At a robot arm's elbow and wrist, this part joins the outer link's tube to the joint servo that turns it.

Datum: the joint's upright axis at mid-height, x along the outer link. The servo offers a driven horn above and an idler below, both 24 mm across, with faces at z ±26 and four M2.5 threads each at (±4.8, ±4.8). The tube, 60 mm outside and 57 mm inside, starts at x 43. A cable passes into it.

The servo's cover is a flattened ball round the axis, 96 mm across and 50.6 mm high. The link swings up to 101° either way without touching it. Caps will hide the screws.

The elbow is the worse case: pressing on a pipette tip puts 25 N upward 304 mm away, or 7.6 N m. Ethanol wiping. There are two in each robot, so 300 a year.

Holding the servo at both ends turns the moment into a pull and a push: 7.6 / 0.052 = 146 N on each of two tongues. They are 24 mm wide, like the horn, and 3 mm thick in the middle. Across the screw holes about 45 mm² remains, so the stress is about 3 MPa.

The yoke starts as a turned 6061 ring, 60 mm outside with a 51 mm bore, and is then milled. The bore passes the cable and lets the ball-shaped cover reach in. The throat between the tongues ends 41.5 mm from the axis, with corners of 25.9 mm radius that follow the ball; the collar's sides clear it by about 0.7 mm. The tightest places are above and below, where the throat passes the rim of the ball's flats with only about 0.25 mm to spare.

The tongues' faces are 52 mm apart, exactly the servo's height over horn and idler. Their tips flare by 0.5 mm so that they spring over, and countersunk screws then centre the yoke. Flats 58 mm apart seat those screws. A 12 mm spigot, 56.8 mm across, leaves 0.1 mm for glue inside the tube.

The model, in CadQuery:

```python
"""Yoke."""

import cadquery as cq

BOTH = (1, -1)
CLEAR = {2.5: 2.9, 3: 3.4, 4: 4.5, 5: 5.5, 6: 6.6, 8: 9}
GLUE = 0.1
BIG_HORN = 26
TUBE_D = 60
TUBE_WALL = 1.5
PLUG_D = TUBE_D - 2 * TUBE_WALL - 2 * GLUE
COLLAR, SPIGOT, YOKE_BORE, TONGUE_R, TONGUE_TOP = 43, 12, 51, 12, 29
THROAT = (41.5, 25.9)
CAP_END = 36


def yoke_with(throat, corner):
    """A collar with two tongues, for the servo's horn and idler; countersunk screws centre it on both."""
    r, end = TUBE_D / 2, COLLAR + SPIGOT
    yoke = (
        cq.Workplane("XZ")
        .polyline([
            (-TONGUE_R - 1, YOKE_BORE / 2),
            (end, YOKE_BORE / 2),
            (end, PLUG_D / 2 - 0.5),
            (end - 0.5, PLUG_D / 2),
            (COLLAR, PLUG_D / 2),
            (COLLAR, r),
            (-TONGUE_R - 1, r),
        ])
        .close()
        .revolve(360, (0, 0), (1, 0))
        .cut(yoke_throat(throat, corner))
        .cut(tongue_waste(throat - corner))
    )
    for s in BOTH:
        top = cq.Plane(origin=(0, 0, s * TONGUE_TOP), xDir=(1, 0, 0), normal=(0, 0, s))
        waste = (
            cq.Workplane(top)
            .center((CAP_END - r) / 2, 0)
            .rect(CAP_END + r, TUBE_D)
            .extrude(TUBE_D - TONGUE_TOP)
        )
        yoke = (
            yoke.cut(waste)
            .copyWorkplane(cq.Workplane(top))
            .rarray(9.6, 9.6, 2, 2)
            .cskHole(CLEAR[2.5], 2 * 1.12 * 2.5, 90, depth=5)
        )
    return yoke


def yoke_throat(throat, corner):
    """The tongues' tips flare by 0.5, so that they spring over horn and idler."""
    side = [(throat, BIG_HORN), (2.5 - TONGUE_R, BIG_HORN), (-30, BIG_HORN + 4)]
    return (
        cq.Workplane("XZ")
        .polyline([(x, -z) for x, z in side[::-1]] + side)
        .close()
        .extrude(TUBE_D / 2, both=True)
        .edges("|Y and >X")
        .fillet(corner)
    )


def tongue_waste(root):
    return (
        cq.Workplane("XY")
        .polyline([
            (-30, -30),
            (root, -30),
            (root, -TONGUE_R),
            (-TONGUE_R, -TONGUE_R),
            (-TONGUE_R, TONGUE_R),
            (root, TONGUE_R),
            (root, 30),
            (-30, 30),
        ])
        .close()
        .extrude(TUBE_D / 2, both=True)
        .edges("|Z")
        .edges(cq.selectors.BoxSelector((root - 1, -TONGUE_R - 1, -1), (root + 1, TONGUE_R + 1, 1)))
        .fillet(6)
        .edges("|Z")
        .edges(cq.selectors.BoxSelector((-TONGUE_R - 1, -TONGUE_R - 1, -1), (-TONGUE_R + 1, TONGUE_R + 1, 1)))
        .fillet(11)
    )


result = yoke_with(*THROAT)
```
